Design the pinion that lets a small gear motor turn a variable capacitor in an RF matching unit. 600 are needed a year, for use in air at 5 to 40 °C.

Axial distances are from the rear face of the sheet that carries the motor.

- Motor: 10 rpm, 1 N m at most, in both directions.
- Motor shaft: 6 mm in diameter, ending at 19 mm. A flat 2.5 mm from its axis runs from 7 to 19 mm.
- The motor's boss ends at 4 mm and its screw heads at 3 mm.
- Driven wheel: acetal, 36 teeth, module 1, 20° pressure angle. Its axis is 29 mm from the motor's, adjustable by 0.5 mm each way. The teeth lie from 6 to 13 mm; behind them is a hub 27 mm across, up to 23 mm.
- The wheel must turn 180° in less than 5 s.
- The pinion must come off the shaft for service.

At module 1, a 29 mm centre distance needs 58 teeth in all, which leaves 22 for the pinion. The wheel then turns at 10 × 22/36 = 6.1 rpm and covers 180° in 4.9 s.

At full torque the teeth carry 1 N m / 11 mm = 91 N. Over a 7 mm face that bends them with 91 / (7 × 1 × 0.33) = 39 MPa, which is low for brass. Each tooth is 0.1 mm thinner than half the pitch, for running clearance.

A set screw on the shaft's flat transmits the torque and lets the pinion come off. The screw's flat point is 2.5 mm across and bears at most 1.25 mm to either side, so the screw may have to resist 1 N m / 1.25 mm = 800 N. This is why I want metal here: the hub gives the M4 thread 6 mm of brass.

The hub is 18 mm across, below the 19.5 mm root circle, so the hob runs out over it freely. It makes the pinion 14 mm long and puts the screw 10 mm from the toothed end, over the flat.

The blank is turned from bar, then hobbed.

The model, in CadQuery:

```python
"""Motor pinion. A 20 degree involute wheel on a hub, with an M4 set screw toward +y.

z = 0 is the toothed end, 6 mm behind the rear face of the motor's sheet; +z points away from the motor.
"""

import math
import cadquery as cq

JOURNAL_D = 6
MODULE = 1
PINION_TEETH = 22
GEAR_W = 7
BACKLASH = 0.1
GEAR_HUB = 18
GEAR_L = 14
SET_SCREW_AT = 10
teeth = PINION_TEETH
hub = GEAR_HUB
length = GEAR_L

pitch, angle = MODULE * teeth / 2, math.radians(20)
base, root, tip = pitch * math.cos(angle), pitch - 1.25 * MODULE, pitch + MODULE


def flank(r, tooth, side):
    roll = math.acos(min(1, base / r))
    half = (math.pi * MODULE / 2 - BACKLASH) / (2 * pitch) + math.tan(angle) - angle - math.tan(roll) + roll
    turn = 2 * math.pi * tooth / teeth + side * half
    return r * math.cos(turn), r * math.sin(turn)


profile = cq.Workplane("XY").moveTo(*flank(base, 0, -1))
for k in range(teeth):
    profile = (
        profile
        .threePointArc(flank(pitch + 0.2 * MODULE, k, -1), flank(tip, k, -1))
        .lineTo(*flank(tip, k, 1))
        .threePointArc(flank(pitch + 0.2 * MODULE, k, 1), flank(base, k, 1))
        .lineTo(*flank(root, k, 1))
        .lineTo(*flank(root, k + 1, -1))
        .lineTo(*flank(base, k + 1, -1))
    )

gear = (
    profile.close().extrude(GEAR_W)
    .union(cq.Workplane("XY").circle(hub / 2).extrude(length))
    .cut(cq.Workplane("XY").circle(JOURNAL_D / 2).extrude(length))
    .cut(cq.Workplane("XZ", origin=(0, 0, SET_SCREW_AT)).circle(2).extrude(-hub))
)

result = gear
```
